- Puts out a glowing moxa roll by shutting off its air. The operator lowers the roll in, still in its holder.
- Holder: 45.1 mm across at its widest, hanging 294 mm below a flat cap. The cap covers at least 58 mm and rests on the snuffer's rim.
- Foot: a flat 2 mm stainless plate, to which the snuffer must be joined airtight.
- Datum: the snuffer's upright axis on top of that plate. A plastic cabinet wall stands 40 mm away at its nearest point. Two M5 screw heads, 9.5 mm across, lie 40 mm from the axis, on opposite sides of it.
- Exposed to ember heat, ash and wet cleaning.
- 200 needed each year.

Only a closed bottom, a flat rim and enough depth are needed, so a plain length of tube does the job. Stainless 304 stands the ember and wet cleaning, and welds to the foot plate.

Tube of 48 × 1 mm has a 46 mm bore, which passes the 45.1 mm holder with 0.4 mm a side. The outside stays 16 mm from the plastic wall and about 11 mm from the screw heads.

At 380 mm it is 86 mm deeper than the holder, which leaves space below for fallen ash. The inside holds π/4 × 4.6² × 38 = 630 cm³, and the ember gets no more air than that once the cap is down. Both ends are sawn square: the lower for the weld, the upper as the cap's seat. There are no holes.

CAD program (build123d, mm):

```python
"""Snuffer: a plain tube, upright on z = 0, the top of its foot plate. TUBES also lists other tubes of the product, which are not built here."""

import math
from dataclasses import dataclass
from build123d import *

PITCH_OF = {2: 0.4, 2.5: 0.45, 3: 0.5, 4: 0.7, 5: 0.8, 6: 1, 8: 1.25, 12: 1.75}
BRACKET = 8
GASKET_GAP = 1.6
BURNER_D = 48
PIPE_D = 20
TUBE_WALL = 1
BURNER_FOOT = -96
BURNER_TOP = 188
SHIELD_D, SHIELD_FOOT, AIR_Z, AIR_D, AIR_HOLES = 68, -110, -22, 10, 8
EMBER_Z = -85
IGNITER_D = 4
CUP_D, CUP_FOOT, CUP_TOP, CUP_FLOOR, CHIMNEY_D, CHIMNEY_H = 71, -140, -94, 1, 44, 28
BAYONET_ANGLES = (60, 180, -60)
BAYONET_Z = -101
BAYONET_PIN = (4, 4)
SNUFFER_L = 380


def disc(d, plane=Plane.XY, at=(0, 0)):
    with BuildSketch(plane) as flat:
        with Locations(at):
            Circle(d / 2)
    return flat.sketch


def level(z):
    return Plane.XY.offset(z)


@dataclass(frozen=True)
class Holes:
    """Like holes in one face, whose normal points out of the metal. head: (d, depth) of a counterbore, or (d,) of a countersink."""
    face: Plane
    spots: tuple
    d: float
    depth: float
    kind: str = "drill"  # or tap, ream
    blind: bool = False
    head: tuple = ()
    fine: float = 0  # the pitch, if it is not coarse

    @property
    def pitch(self):
        return self.fine or PITCH_OF[self.d]

    @property
    def pilot(self):
        """Diameter and depth of the drilled hole."""
        if self.kind == "tap":
            return round((self.d - self.pitch + 0.01) * 10) / 10 if self.d != 2.5 else 2.05, self.depth + 2 * self.pitch * self.blind
        return (self.d - 0.2, self.depth + 0.8 * self.blind) if self.kind == "ream" else (self.d, self.depth)

    def places(self, down=0.0):
        """A place on each hole, so far under the face."""
        return [self.face.location * Pos(x, y, -down) for x, y in self.spots]

    def threads(self):
        return [{"male": False, "d": self.d, "pitch": self.pitch, "from": list(a.position), "to": list(b.position)} for a, b in zip(self.places(), self.places(self.depth))]


HANG = (Align.CENTER, Align.CENTER, Align.MAX)


def bore(*sets, over=0.0):
    """Cuts the holes in the piece being built; over clears a curved face."""
    for h in sets:
        with Locations(*h.places(-over)):
            Cylinder(h.d / 2, h.depth + over, align=HANG, mode=Mode.SUBTRACT)
            if h.blind and h.kind != "drill":
                Cylinder(h.pilot[0] / 2, h.pilot[1] + over, align=HANG, mode=Mode.SUBTRACT)
            if len(h.head) == 2:
                Cylinder(h.head[0] / 2, h.head[1] + over, align=HANG, mode=Mode.SUBTRACT)
        if len(h.head) == 1:
            with Locations(*h.places()):
                Cone(h.d / 2, h.head[0] / 2, (h.head[0] - h.d) / 2, align=HANG, mode=Mode.SUBTRACT)


def polar(r, angles, at=(0, 0)):
    return tuple((at[0] + r * math.cos(math.radians(a)), at[1] + r * math.sin(math.radians(a))) for a in angles)


def facing(origin, normal):
    """An upright face; its y is the piece's z."""
    return Plane(origin, x_dir=(-normal[1], normal[0], 0), z_dir=normal)


CUP_SEAT = CUP_FOOT + CUP_FLOOR
IGNITER_HOLE, IGNITER_WAY = (Holes(facing((0, d / 2, EMBER_Z - IGNITER_D / 2), (0, 1, 0)), ((0, 0),), 10, 4) for d in (BURNER_D, SHIELD_D))
TUBES = {"burner": (BURNER_D, BURNER_FOOT, BURNER_TOP), "pipe": (PIPE_D, -BRACKET - 8, BURNER_TOP), "snuffer": (BURNER_D, 0, SNUFFER_L),
         "shield": (SHIELD_D, SHIELD_FOOT, GASKET_GAP), "cup": (CUP_D, CUP_SEAT, CUP_TOP), "chimney": (CHIMNEY_D, CUP_SEAT, CUP_SEAT + CHIMNEY_H)}


def round_faces(d, z, angles):
    """Faces that touch a tube at these angles, at height z."""
    return [facing((x * d / 2, y * d / 2, z), (x, y, 0)) for x, y in polar(1, angles)]


AIR_INLETS = [Holes(face, ((0, 0),), AIR_D, 4) for face in round_faces(SHIELD_D, AIR_Z, range(0, 360, 360 // AIR_HOLES))]
PIN_HOLES = [Holes(face, ((0, 0),), BAYONET_PIN[0] + 0.1, 2) for face in round_faces(CUP_D, BAYONET_Z, BAYONET_ANGLES)]
TUBE_HOLES = {"burner": [IGNITER_HOLE], "shield": [IGNITER_WAY, *AIR_INLETS], "cup": PIN_HOLES}
kind = "snuffer"

d, z0, z1 = TUBES[kind]
with BuildPart() as tube:
    extrude(disc(d, level(z0)), z1 - z0)
    extrude(disc(d - 2 * TUBE_WALL, level(z0)), z1 - z0, mode=Mode.SUBTRACT)
    bore(*TUBE_HOLES.get(kind, ()), over=1)

result = tube.part
```
